In each pole of a breaker, a strap leads 160 A from the load terminal to a flexible braid and warms the bimetal that trips on overload. Between the terminal's copper bar and the braid it must have about 0.17 mΩ. Take the terminal's M8 screw as datum, at the level of the shelf under the strap. The copper bar lies on top and reaches 10 mm inward. A pilot for a 2.9 mm tapping screw is 13 mm inward. The shelf ends 16 mm inward, and the pole's floor is 14 mm lower. The bimetal, 16 mm wide, stands upright with its outer face 23 mm inward and its foot 6 mm above the floor. The braid, also 16 mm wide, lands near the floor from 27.5 to 39.5 mm inward, and a magnet yoke, 19 mm wide inside, follows from 41 to 52 mm, its inner face level with the floor. The opening at the terminal is 22 mm wide. Overloads reach 250 A for a time. 8,000 a year are wanted.

Here the strap's resistance is its purpose. Nickel silver of 16 × 3 mm has about 28 mm of path between copper bar and braid, so 0.29 × 28 / 48 = 0.17 mΩ. That gives 160² × 0.000169 = 4.3 W in normal service and 10.6 W at 250 A. Copper of the same size would give about 0.3 W, too little to work a bimetal.

The strap is cranked: flat on the shelf, down a riser and along the floor. The riser's inner face is 23 mm inward, so the bimetal is brazed straight onto the heated length. The floor part runs on to 52 mm, first under the braid and then along the inner face of the yoke. Inside bends equal the 3 mm thickness, which keeps the strip from cracking.

A 9 mm hole clears the terminal screw, and a 3.2 mm one takes the tapping screw. At 8,000 a year the strap is blanked in a die and then bent; silver plating serves the bolted joint.

CAD program (OpenSCAD, mm):

```openscad
// Heater strap. 28 of nickel silver between copper bar and braid: 0.17 milliohm, so 4.3 W at 160 A and 10.6 W at 250 A. The bimetal stands on its middle.
// The terminal's M8 screw stands at y = 70.5 and the shelf lies at z = 21; inward is toward y = 0.

$fn = 96;
eps = 0.01;

CLEAR_8 = 9;  // clearance hole
PAD_Y = 70.5;
PAD_LEVEL = 24;
CHAMBER_FLOOR = 7;
LEAD_W = 16;
LEAD_T = 3;
LEAD_DROP = 49;
LEAD_SCREW_Y = 57.5;
LOAD_END = 18.5;
TAPPING_HOLE = 3.2;
BAR_W = 20;

function arc(centre, r, from, to, steps = $fn / 4) =
    [for (i = [0 : steps])
        let (a = from + (to - from) * i / steps)
        centre + r * [cos(a), sin(a)]];

function reversed(points) = [for (i = [len(points) - 1 : -1 : 0]) points[i]];

// One face of a sheet that steps up from low to high at x = drop, a distance d below its middle line.
function sheet_face(end, drop, far, low, high, radius, d) = concat(
    [[end, low - d]],
    arc([drop - radius, low + radius], radius + d, -90, 0),
    arc([drop + radius, high - radius], radius - d, 180, 90),
    [[far, high - d]]
);

// A hole down through the sheet at the pad's level.
module pad_hole(y, d) {
    translate([0, y, PAD_LEVEL - LEAD_T - eps])
        cylinder(d = d, h = LEAD_T + 2 * eps);
}

// From a terminal's pad down to the floor at y = drop, and along it to y = end.
module pole_lead(wide, floor_level, drop, end, bend = LEAD_T) {
    low = floor_level + LEAD_T / 2;
    high = PAD_LEVEL - LEAD_T / 2;
    far = PAD_Y + BAR_W / 2;
    radius = bend + LEAD_T / 2;

    difference() {
        rotate([90, 0, 90])
            linear_extrude(height = wide, center = true)
                polygon(concat(
                    sheet_face(end, drop, far, low, high, radius, LEAD_T / 2),
                    reversed(sheet_face(end, drop, far, low, high, radius, -LEAD_T / 2))
                ));
        pad_hole(PAD_Y, CLEAR_8);
    }
}

difference() {
    pole_lead(LEAD_W, CHAMBER_FLOOR, LEAD_DROP, LOAD_END);
    pad_hole(LEAD_SCREW_Y, TAPPING_HOLE);
}
```
